- Closes the left end of a bench unit's floor pan and carries the two housings above it.
- Datum: y from the pan's front face, z from its underside.
- Floor pan: 1.5 mm steel, 580 long, rising to z 31 in front and z 96 behind; inside corner radii 28.5.
- Deck side above: the joint runs level at z 31, sweeps up from y 287 at R68, then leans back 10° to reach z 96 at y 355.5.
- The deck rests at z 31 from y 40 to 280. Its M4 screws come from below at y 85 and 250, 12 inboard of the outer face. The 8 mm toothed washers under their heads also earth the deck, as the unit runs on 230 V.
- The hood (under 5 kg) rests at z 96 from y 366 to 570. An M4 shoulder screw stands at y 376, also 12 inboard.
- Two people lift the 25 kg unit, one at each side: 125 N here.
- Meltwater, wax and ethanol wipes; 300 a year.

The side has to be a wall and two shelves, so I make it from one laser-cut blank of 1.5 mm DC01 with two flanges bent inward. It matches the pan's thickness, which suits a welded corner seam, and it is powder coated after welding. The undersides of the two deck screw holes are masked 10 mm across, so that the toothed washers sit on bare steel and earth the deck.

The lower edge follows the pan's inner face, including the 28.5 mm corners. The upper edge follows the joints with the deck and the hood.

Both flanges are 22 mm wide, which leaves 10 mm of sheet beyond the screw line. Relief notches at their ends keep the bends from tearing the wall. The deck screws get 4.5 mm holes and the shoulder screw 4.1 mm, because that one locates the hood. The 4.1 mm hole is plugged for coating: 0.06 to 0.1 mm of powder on its wall would narrow it to 3.98 to 3.9 mm, too tight for M4.

The weakest section is at the rear end of the front flange, where the notch leaves 25 mm of wall. Lifted there, near mid-length, it sees 125 × 580 / 8 = 9060 N mm, or 58 MPa without help from the pan. DC01 yields at 140 MPa or more.

The part in OpenSCAD (millimetres):

```openscad
// Base side left.
// x from the unit's middle, y from the pan's front face, z from the bench, 20 below the pan's underside.

$fn = 180;

W = 480;
D = 580;
T = 1.5;
CORNER_R = 30;
FLOOR_Z = 20;  // fingers reach under the floor to carry it
DECK_Z = 51;
SEAM_Z = 116;
FACE_Y = 323;  // front face of the unit's raised rear part, at SEAM_Z
LEAN = 10;     // how far it leans back
BAND = 32;
BAND_R = 68;
LEDGE = 22;
LEDGE_X = 228;
FRONT_LEDGE = [40, 280];
REAR_LEDGE = [366, 570];
KEYHOLE_Y = 376;
CLEAR = 4.5;  // M4
PIN_HOLE = 4.1;
ROOT = 3 * T;  // height of a ledge's bend and its relief
eps = 0.01;

function face_y(z, behind = 0) =
    FACE_Y + (z - SEAM_Z) * tan(LEAN) + behind / cos(LEAN);

DECK_SCREWS = [for (y = [85, 250]) [LEDGE_X, y, DECK_Z - T]];
HOOD_PINS = [[LEDGE_X, KEYHOLE_Y, SEAM_Z]];

function unit(v) = v / norm(v);
function xy(c) = [c[0], c[1]];

// Points of the arc that rounds corner p between its neighbours a and b.
function corner_arc(a, p, b, r) =
    let (
        u = unit(a - p),
        v = unit(b - p),
        half = acos(u * v) / 2,
        centre = p + unit(u + v) * r / sin(half),
        start = p + u * r / tan(half) - centre,
        from = atan2(start[1], start[0]),
        sweep = (180 - 2 * half) * (cross(u, v) < 0 ? 1 : -1),
        steps = ceil($fn * abs(sweep) / 360)
    )
    [for (i = [0 : steps]) centre + r * [cos(from + sweep * i / steps), sin(from + sweep * i / steps)]];

// A face through corners [u, v] or [u, v, radius].
module outline(corners) {
    n = len(corners);
    polygon([
        for (i = [0 : n - 1])
            let (c = corners[i])
            each len(c) < 3
                ? [c]
                : corner_arc(xy(corners[(i + n - 1) % n]), xy(c), xy(corners[(i + 1) % n]), c[2])
    ]);
}

module sheet() {
    translate([W / 2 - T, 0, 0])
        rotate([90, 0, 90])
            linear_extrude(T)
                outline([
                    [T, DECK_Z],
                    [T, FLOOR_Z + T, CORNER_R - T],
                    [D - T, FLOOR_Z + T, CORNER_R - T],
                    [D - T, SEAM_Z],
                    [face_y(SEAM_Z, BAND), SEAM_Z],
                    [face_y(DECK_Z, BAND), DECK_Z, BAND_R]
                ]);
}

module relief(span, z) {
    translate([W / 2 - T - eps, span[0] - T, z - ROOT])
        cube([T + 2 * eps, span[1] - span[0] + 2 * T, ROOT + eps]);
}

// A flange bent inwards from the top of the sheet.
module ledge(span, z) {
    translate([0, span[1], 0])
        rotate([90, 0, 0])
            linear_extrude(span[1] - span[0])
                outline([
                    [W / 2, z - ROOT - eps],
                    [W / 2, z, 2 * T],
                    [W / 2 - LEDGE, z],
                    [W / 2 - LEDGE, z - T],
                    [W / 2 - T, z - T, T],
                    [W / 2 - T, z - ROOT - eps]
                ]);
}

module pierce(spots, d) {
    for (p = spots)
        translate(p)
            cylinder(d = d, h = 12, center = true);
}

module base_side_right() {
    difference() {
        union() {
            difference() {
                sheet();
                relief(FRONT_LEDGE, DECK_Z);
                relief(REAR_LEDGE, SEAM_Z);
            }
            ledge(FRONT_LEDGE, DECK_Z);
            ledge(REAR_LEDGE, SEAM_Z);
        }
        pierce(DECK_SCREWS, CLEAR);
        pierce(HOOD_PINS, PIN_HOLE);
    }
}

mirror([1, 0, 0]) base_side_right();
```
